A small servo's case, 30 × 12 mm in plan, needs its lower end closed, from height 0 up to a seam at 10.8 mm. With x from the middle of the case, the cover must press a 0.5 mm foam ring against a 12 mm motor at x -8.2 whose back is at 4.7, leave room for solder tags reaching down to 3.3 and for wiring, back up a 10.2 mm wide board whose underside is at 11.75, and enter the 10.4 mm wide, round-ended recess below that board, which runs from x -1.4 to its round end at x 14.1. It also receives four M1.4 screws at x ±13.6, y ±4.6 that end at 8.5, holds a rubber strain relief with a 5.9 × 3.1 mm neck, 1.2 mm long, at x 10.35, and is fixed by an M2.5 screw through its mid-plane at x 0, 3.3 mm below the case, where the steering puts 12 N along the screw; we build 1,500 a year for dusty use.

I mill the cover from 6061-T6, because it needs fine threads, a thin floor and a lug in one piece.

The wiring room is a round-ended pocket 9.1 mm wide, down to a 1.2 mm floor that matches the strain relief's neck. The slot there is 5.7 × 2.9 mm, 0.2 mm under the neck each way, so the rubber is squeezed tight.

The motor's bore stops at 4.35, which squeezes the foam by 0.15 mm. The bore opens through both broad faces, since 12.04 mm is wider than the case.

A 0.8 mm spigot enters the recess with 0.03 mm a side and ends 0.15 mm short of the board, so it traps the board without clamping it. The threads are 3.2 mm deep and the screws use 2.3 mm of them.

The lug is 7.5 mm wide and 1.6 mm thick: 12 N at 3.3 mm gives about 12 MPa at its root.

The part in FreeCAD (millimetres):

```python
"""Bottom cover."""

import math

import FreeCAD as App
import Part
from FreeCAD import Vector

LENGTH, THICK, CORNER_R, EDGE_BREAK = 30, 12, 1.2, 0.25
Z_LOWER_SEAM = 10.8
WINDOW_W = 3.3
LEAD_IN = 0.2
SPIGOT_PLAY = 0.03  # a side
LUG_T = 1.6
LUG_HOLE = 2.9
LUG_HOLE_CHAMFER = 0.15
LUG_ROOT_R = 1.3
FOOT_LUG_W, FOOT_LUG_L, FOOT_LUG_R, FOOT_HOLE_DROP = 7.5, 6.7, 3.2, 3.3
SCREW_X = 13.6
SCREW_Y = 4.6
SCREW_D = 1.4
SCREW_PITCH = 0.3
TAP_DEPTH, TAP_DRILL_DEPTH = 3.2, 4.2
SCREW_PLACES = [(sx * SCREW_X, sy * SCREW_Y) for sx, sy in ((-1, -1), (1, -1), (1, 1), (-1, 1))]
MOTOR_X = -8.2
MOTOR_D = 12
Z_MOTOR_BACK = 4.7
MOTOR_BORE = MOTOR_D + 0.04  # a bond line
GASKET_T = 0.5
GASKET_SQUEEZE = 0.15
Z_MOTOR_SEAT = Z_MOTOR_BACK - GASKET_T + GASKET_SQUEEZE
BAY_X1 = 8.9
BAY_R = 4.55
FLOOR_T = 1.2
REBATE_R, SPIGOT_H, SPIGOT_X0 = 5.2, 0.8, 0.4
Z_RIM = Z_LOWER_SEAM + SPIGOT_H
LEAD_X = 10.35
NECK_SLOT = (5.7, 2.9)


def lug_hole_mouths(part):
    """The edges of the mounting holes on the side of the screw heads."""
    return [e for e in part.Edges if type(e.Curve) is Part.Circle and abs(e.Curve.Radius - LUG_HOLE / 2) < 0.005 and e.Curve.Center.y < 0]


def slot(x0, x1, r, z, height):
    """Upright slot along X, with its end arcs centred on x0 and x1."""
    a, b, c, d = Vector(x0, -r, z), Vector(x1, -r, z), Vector(x1, r, z), Vector(x0, r, z)
    wire = Part.Wire([
        Part.makeLine(a, b),
        Part.Arc(b, Vector(x1 + r, 0, z), c).toShape(),
        Part.makeLine(c, d),
        Part.Arc(d, Vector(x0 - r, 0, z), a).toShape(),
    ])
    return Part.Face(wire).extrude(Vector(0, 0, height))


cover = Part.makeBox(LENGTH, THICK, Z_LOWER_SEAM, Vector(-LENGTH / 2, -THICK / 2, 0))
cover = cover.makeFillet(CORNER_R, [e for e in cover.Edges if e.BoundBox.ZLength > 1])
cover = cover.makeChamfer(EDGE_BREAK, [e for e in cover.Edges if abs(e.CenterOfMass.z) < 0.001])

# Spigot that enters the middle section and backs up the board
r = REBATE_R - SPIGOT_PLAY
start, end = Vector(BAY_X1, -r, Z_LOWER_SEAM), Vector(BAY_X1, r, Z_LOWER_SEAM)
spigot = Part.Wire([
    Part.Arc(start, Vector(BAY_X1 + r, 0, Z_LOWER_SEAM), end).toShape(),
    Part.makeLine(end, Vector(SPIGOT_X0, r, Z_LOWER_SEAM)),
    Part.makeLine(Vector(SPIGOT_X0, r, Z_LOWER_SEAM), Vector(SPIGOT_X0, -r, Z_LOWER_SEAM)),
    Part.makeLine(Vector(SPIGOT_X0, -r, Z_LOWER_SEAM), start),
])
cover = cover.fuse(Part.Face(spigot).extrude(Vector(0, 0, SPIGOT_H))).removeSplitter()

# Room for the wires, seat and windows for the motor
cover = cover.cut(slot(MOTOR_X, BAY_X1, BAY_R, FLOOR_T, Z_RIM))
motor = Part.makeCylinder(MOTOR_BORE / 2, Z_RIM, Vector(MOTOR_X, 0, Z_MOTOR_SEAT))
windows = Part.makeBox(WINDOW_W, THICK + 2, Z_RIM, Vector(MOTOR_X - WINDOW_W / 2, -THICK / 2 - 1, Z_MOTOR_SEAT))
cover = cover.cut(motor.fuse(windows)).removeSplitter()

# Slot for the strain relief
neck_r = NECK_SLOT[1] / 2
neck_x = NECK_SLOT[0] / 2 - neck_r
cover = cover.cut(slot(LEAD_X - neck_x, LEAD_X + neck_x, neck_r, 0, FLOOR_T)).removeSplitter()
cover = cover.makeChamfer(LEAD_IN, [
    e for e in cover.Edges
    if abs(e.CenterOfMass.z) < 0.001 and abs(e.CenterOfMass.x - LEAD_X) < NECK_SLOT[0] / 2
])

# Mounting lug
w = FOOT_LUG_W / 2
k = 1 - math.sqrt(0.5)


def lug_point(x, z):
    return Vector(x, -LUG_T / 2, z)


def lug_line(x0, z0, x1, z1):
    return Part.makeLine(lug_point(x0, z0), lug_point(x1, z1))


def lug_arc(*points):
    return Part.Arc(*(lug_point(x, z) for x, z in points)).toShape()


root_x = w + LUG_ROOT_R
foot_x = w - FOOT_LUG_R
foot_z = FOOT_LUG_R - FOOT_LUG_L
root_mid = (w + k * LUG_ROOT_R, -k * LUG_ROOT_R)
foot_mid = (w - k * FOOT_LUG_R, k * FOOT_LUG_R - FOOT_LUG_L)
profile = Part.Wire([
    lug_line(-root_x, FLOOR_T / 2, root_x, FLOOR_T / 2),
    lug_line(root_x, FLOOR_T / 2, root_x, 0),
    lug_arc((root_x, 0), root_mid, (w, -LUG_ROOT_R)),
    lug_line(w, -LUG_ROOT_R, w, foot_z),
    lug_arc((w, foot_z), foot_mid, (foot_x, -FOOT_LUG_L)),
    lug_line(foot_x, -FOOT_LUG_L, -foot_x, -FOOT_LUG_L),
    lug_arc((-foot_x, -FOOT_LUG_L), (-foot_mid[0], foot_mid[1]), (-w, foot_z)),
    lug_line(-w, foot_z, -w, -LUG_ROOT_R),
    lug_arc((-w, -LUG_ROOT_R), (-root_mid[0], root_mid[1]), (-root_x, 0)),
    lug_line(-root_x, 0, -root_x, FLOOR_T / 2),
])
lug = Part.Face(profile).extrude(Vector(0, LUG_T, 0))
lug = lug.cut(Part.makeCylinder(LUG_HOLE / 2, LUG_T + 2, Vector(0, -LUG_T / 2 - 1, -FOOT_HOLE_DROP), Vector(0, 1, 0)))
lug = lug.makeChamfer(LUG_HOLE_CHAMFER, lug_hole_mouths(lug))
cover = cover.fuse(lug).removeSplitter()

# Tapped holes for the case screws
for x, y in SCREW_PLACES:
    top = Vector(x, y, Z_LOWER_SEAM)
    cover = cover.cut(Part.makeCylinder(SCREW_D / 2, TAP_DEPTH, top, Vector(0, 0, -1)))
    cover = cover.cut(Part.makeCylinder((SCREW_D - SCREW_PITCH) / 2, TAP_DRILL_DEPTH, top, Vector(0, 0, -1)))

result = cover
Part.show(result)
```
